Under the soft skin of a life-size robot face lies a hard shell that gives forehead, cheeks and nose their shape. Datum: midway between the eyes, y to the rear, z up.

- Its outside follows the skin's inner surface, supplied as the head's shape set in by 3.5 mm.
- The skin (0.22 kg) ends at y = 53 and is pulled off by hand for cleaning. It has 16 magnets for this part, 4 mm round, standing 1.8 mm out of it; their 4 x 2 mm mates go here.
- Eyelids swing at a radius of 15.8 mm about x = ±31.5, z = 0. A magnet's cup on each lower lid reaches out to 17.6 mm. Brow tips at x = ±19, z = 15 and x = ±45, z = 20 move 5 mm up and down.
- The mouth's works need everything in front below z = -47.
- It is fixed with 2.9 mm screws to frames at x = ±53, y = 65.5, z = 21 and -22, and to the rear shell's tongue at y = 56, z = 106.5. Above z = 30 the rear shell begins at y = 64.3, below that at y = 78 or farther back.
- Microphones, 6 x 2.7 mm, face out at y = 70, z = -6.
- 50 a year, no tooling.

A free-form face with pockets at many angles, 50 times a year and without a tool, means sintered PA12.

The wall is 2 mm. That is too thin for a magnet sunk far enough to take its mate as well, so a boss stands behind each of the 16 pockets. The skin's magnets then drop 1.8 mm into the pockets. The pocket walls take the drag when the face moves, and the magnets only have to keep the skin seated.

Each eye has a window of 39 x 37 mm for the lids, joined by two slots 24 mm high for the brow levers. The lower edge ends at z = -47 in front and leaves the mouth free.

At the sides, rounded tabs run back to y = 76. They carry the four side screws and the microphones. Every screw has 3 mm of nylon under its head and is sunk.

CAD program (FreeCAD, mm):

```python
"""Face shell."""

import math

import FreeCAD as App
import Part
from FreeCAD import Vector

EYE_X = 31.5
SKIN_T, SHELL_T = 3.5, 2
HEAD_ROWS = [
    (116, 0, 60, 60, 60, 2.0), (116, 19, 42, 60, 84, 2.0), (106, 41, 17, 60, 114, 2.05), (90, 57, -4, 60, 138, 2.1),
    (67, 68, -17, 60, 151, 2.25), (44, 69, -22, 60, 155, 2.4), (22, 68, -24, 60, 154, 2.6), (2, 67, -18, 59, 150, 2.7),
    (-20, 66, -21, 58, 147, 2.4), (-42, 64, -25, 55, 142, 2.1), (-62, 61, -28, 52, 122, 1.85), (-78, 51, -26, 45, 92, 1.8),
    (-90, 41, -22, 34, 70, 1.9), (-100, 31, -26, 19, 46, 2.05), (-110, 16, -16, 2, 19, 2.1), (-110, 0, -1, -1, -1, 2.0)]
BACK_TAPER = (62, 96, 145, 0.085)  # the sides draw in behind the skin: y where it begins, is deepest and ends; share of the width
NOSE_ROWS = [(22, 0, 12, 2), (12, 1, 11, 2), (4, 1.5, 8, 2.2), (-6, 5, 8.5, 2.2), (-16, 8.5, 10, 2), (-26, 12, 10.5, 2.1), (-33, 15.5, 10.5, 2.4),
             (-38, 17, 10.5, 2.7), (-42, 15.5, 10, 2.7), (-46, 11.5, 7.5, 2.4), (-49, 5, 5.5, 2.2), (-51, 1, 5, 2), (-53, 0, 5, 2), (-56, 0, 5, 2)]
SWELLS = [(31, 1, 17, 9.5, -2, 0), (16, -1, 7, 10, -4.5, 0), (32, 16, 20, 8, 1.8, 0.2), (0, 36, 45, 8, -0.7, 0), (38, -24, 16, 13, 2.2, 0.3),
          (36, -13, 14, 6, 1.2, 0), (33, -7.5, 10, 2.4, 0.6, 0), (17, -40, 4.5, 8, -1.6, 0), (26, -52, 8, 11, 1, 0), (25, -68, 4.5, 4.5, -1.6, 0),
          (0, -85.5, 15, 4.2, -2, 0), (0, -97, 15, 8, 1.4, 0), (44, -58, 12, 18, -1.6, 0), (50, -2, 7, 12, 2, 0)]
MESH_PLAIN = (5, 18)  # step between sections, points a side


def faired(rows, each=24):
    """Close rows on the fair curve (a cubic B-spline) that has these control rows."""
    ends = [[2 * p - q for p, q in zip(rows[i], rows[j])] for i, j in ((0, 1), (-1, -2))]
    rows, out = [ends[0], *rows, ends[1]], []
    for k in range(each * (len(rows) - 3) + 1):
        i = min(k // each, len(rows) - 4)
        t = k / each - i
        w = ((1 - t) ** 3, 3 * t**3 - 6 * t * t + 4, -3 * t**3 + 3 * t * t + 3 * t + 1, t**3)
        out.append([sum(f * v for f, v in zip(w, column)) / 6 for column in zip(*rows[i:i + 4])])
    return sorted(out)


def row_at(rows, at):
    """The row at a value of its first column."""
    i, end = 1, len(rows) - 1
    while i < end:
        middle = (i + end) // 2
        if rows[middle][0] < at:
            i = middle + 1
        else:
            end = middle
    t = min(max((at - rows[i - 1][0]) / (rows[i][0] - rows[i - 1][0]), 0), 1)
    return [p + (q - p) * t for p, q in zip(rows[i - 1][1:], rows[i][1:])]


HEAD = faired(HEAD_ROWS)
NOSE = faired(NOSE_ROWS)


def head_row(z, under):
    """Half width, front, widest line, back and fullness at z, so far under the skin's surface."""
    rows = [(row_at(HEAD, z + under * math.sin(a)), under * math.cos(a)) for a in (math.radians(d) for d in range(-90, 91, 2))]
    front, back = max(r[1] + s for r, s in rows), min(r[3] - s for r, s in rows)
    _, _, mid, _, n = row_at(HEAD, z)
    return min(r[0] - s for r, s in rows), front, min(max(mid, front + 0.3 * (back - front)), front + 0.7 * (back - front)), back, n


def swell(x, z, rows):
    return sum(h * math.exp(-((s * x - cx) / w) ** 2 - ((z - cz - slope * (s * x - cx)) / t) ** 2) for cx, cz, w, t, h, slope in rows for s in ((1, -1) if cx else (1,)))


def face_y(x, y, z, under):
    """Where the features bring a point of the bare head's front, under the skin."""
    high, half, square = row_at(NOSE, z - under * (z < -30) * min((-30 - z) / 8, 1))
    nose = high * math.exp(-(abs(x) / (half - 0.55 * under)) ** square)
    return y - nose - swell(x, z, SWELLS)


def drawn_in(y):
    begins, deepest, ends, share = BACK_TAPER
    off = (deepest - y) / (deepest - begins) if y < deepest else (y - deepest) / (ends - deepest)
    return 1 - share * math.cos(min(off, 1) * math.pi / 2) ** 2


def head_point(turn, z, under):
    """The point at height z and at an angle from straight ahead (radians)."""
    half, front, mid, back, n = head_row(z, under)
    s, c = math.sin(turn), math.cos(turn)
    n = n if c > 0 else 2.2 + 0.3 / (1 + math.exp(z / 20))
    r = (abs(s) ** n + abs(c) ** n) ** (-1 / n)
    x, y = half * r * s, mid - r * c * (mid - front if c > 0 else back - mid)
    x *= drawn_in(y)
    share = min(max(c, 0) * 2.5, 1) * min((z - HEAD[0][0] - under) / 8, 1)
    return Vector(x, y + (face_y(x, y, z, under) - y) * share * share * (3 - 2 * share), z)


def head_sections(under):
    """Points of level sections from chin to crown, closest together over the features."""
    step, count = MESH_PLAIN
    turns = [math.pi * (0.27 * u + 0.17 * u**3 + 0.56 * u**9) for u in (k / count for k in range(-count, count))]
    low, high = HEAD[0][0] + under + 0.15, HEAD[-1][0] - under - 0.05
    levels, z = [], low
    while z < high:
        levels.append(z)
        want = step * (1 + 4 / step / (1 + math.exp((42 - z) / 8)))
        z += want / math.sqrt(1 + 12 / (z - low + 0.1) + 36 / (high - z + 0.1))
    levels = [low + (z - low) * (high - low) / (levels[-1] - low) for z in levels]
    return [[head_point(t, z, under) for t in turns] for z in levels]


def head_body(under):
    """The whole head as one solid, so far under the skin's surface."""
    wires = []
    for points in head_sections(under):
        curve = Part.BSplineCurve()
        curve.interpolate(Points=points, PeriodicFlag=True, Parameters=[float(k) for k in range(len(points) + 1)])
        wires.append(Part.Wire([curve.toShape()]))
    return Part.makeLoft(wires, True, False, False, 8)


BROW_AT = {"inner": (19, 15), "outer": (45, 20)}
SHELL_SCREWS = [(65.5, 21), (65.5, -22)]
SHELL_PAD = 53
CROWN_SCREW = (0, 56, 106.5)
MIC_AT = (70, -6)
MIC = (6, 2.7)
SHELL_RIM = 64
MAGNET_PROUD = 1.8
CUP_PLAY = 0.3
MAGNET = (4, 2)
SHELL_ANCHORS = [(0, 100), (0, 72), (0, 46), (0, 24)] + [(s * t, z) for t, z in ((72, 98), (78, 68), (80, 38), (78, 2), (78, -36), (36, -25)) for s in (-1, 1)]  # degrees round, z
X = Vector(1, 0, 0)
Y = Vector(0, 1, 0)
Z = Vector(0, 0, 1)


def block(x, y, z):
    """A box between two values each of x, y and z."""
    return Part.makeBox(x[1] - x[0], y[1] - y[0], z[1] - z[0], Vector(x[0], y[0], z[0]))


def rounded(box, r, way):
    """The box with its four edges along one way rounded."""
    return box.makeFillet(r, [e for e in box.Edges if abs(e.tangentAt(e.FirstParameter).dot(way)) > 0.99])


def peg(start, way, length, d):
    """A round boss, or a flat-bottomed hole."""
    return Part.makeCylinder(d / 2, length, Vector(start), way)


def side_cut(points, x=(-100, 100)):
    """A prism across the head, from an outline in y and z."""
    outline = Part.makePolygon([Vector(x[0], y, z) for y, z in points + points[:1]])
    return Part.Face(outline).extrude(X * (x[1] - x[0]))


def anchor(turn, z):
    """Where a magnet of the skin ends, 1.8 mm in from the skin's inside, and the way outward."""
    t, at = math.radians(turn), lambda t, z: head_point(t, z, SKIN_T)
    out = (at(t + 0.02, z) - at(t - 0.02, z)).cross(at(t, z + 1) - at(t, z - 1)).normalize()
    return at(t, z) - out * MAGNET_PROUD, out


def behind(place, depth):
    point, out = place
    return point - out * depth


def magnet_pocket(place):
    d, high = MAGNET
    return peg(behind(place, high), place[1], high + 3, d + CUP_PLAY)


def magnet_boss(place):
    """The boss for a magnet in the room of a shell."""
    return peg(behind(place, 3), place[1], 4, 6.8)


def mic_spot(side):
    return Vector(side * (head_row(MIC_AT[1], SKIN_T)[0] * drawn_in(MIC_AT[0]) - 1), *MIC_AT), X * side


def ear_tabs():
    """The shell's tabs behind the skin's edge."""
    return [rounded(block((-100, 100), (SHELL_RIM - 12, SHELL_RIM + 12), heights), 5, X)
            for heights in ((SHELL_SCREWS[0][1] - 8, SHELL_SCREWS[0][1] + 8), (SHELL_SCREWS[1][1] - 8, MIC_AT[1] + 8))]


keep = side_cut([(-60, -47), (8, -47), (30, -54), (SHELL_RIM - 3, -54), (SHELL_RIM, -48), (SHELL_RIM, 130), (-60, 130)])
keep = keep.multiFuse(ear_tabs()).removeSplitter()

anchors = [anchor(*a) for a in SHELL_ANCHORS]
bosses = [magnet_boss(a) for a in anchors]
bosses.append(block((-6, 6), (CROWN_SCREW[1] - 6, SHELL_RIM + 1), (CROWN_SCREW[2], 130)))
for side in (-1, 1):
    for y, z in SHELL_SCREWS:
        bosses.append(peg((side * SHELL_PAD, y, z), X * side, 20, 10))
    bosses.append(peg(behind(mic_spot(side), MIC[1] + 1), X * side, 8, MIC[0] + 3))
room = head_body(SKIN_T + SHELL_T).cut(bosses)

shell = head_body(SKIN_T).common(keep).cut(room)

cuts = []
for side in (-1, 1):  # windows for lids and brows
    x = side * EYE_X
    cuts.append(rounded(block((x - 19.5, x + 19.5), (-44, 16), (-18.5, 18.5)), 14, Y))
    for (x, z), wide in zip(BROW_AT.values(), (17, 15)):
        x, z = side * (x - 1.5), z + 0.5
        cuts.append(rounded(block((x - wide / 2, x + wide / 2), (-44, 16), (z - 12, z + 12)), 4, Y))
windows = cuts[0].multiFuse(cuts[1:]).removeSplitter()
shell = shell.cut(windows)

holes = [magnet_pocket(a) for a in anchors]
for side in (-1, 1):
    for y, z in SHELL_SCREWS:
        holes.append(peg((side * SHELL_PAD, y, z), X * side, 3, 3.1))
        holes.append(peg((side * (SHELL_PAD + 3), y, z), X * side, 20, 6.2))
    holes.append(peg(behind(mic_spot(side), MIC[1]), X * side, 8, MIC[0] + 0.2))
    holes.append(peg(behind(mic_spot(side), MIC[1] + 3), X * side, 4, 4))
holes.append(peg(CROWN_SCREW, Z, 3, 3.1))
holes.append(peg(Vector(CROWN_SCREW) + Z * 3, Z, 10, 6.2))
shell = shell.cut(holes).removeSplitter()

result = shell
Part.show(result)
```
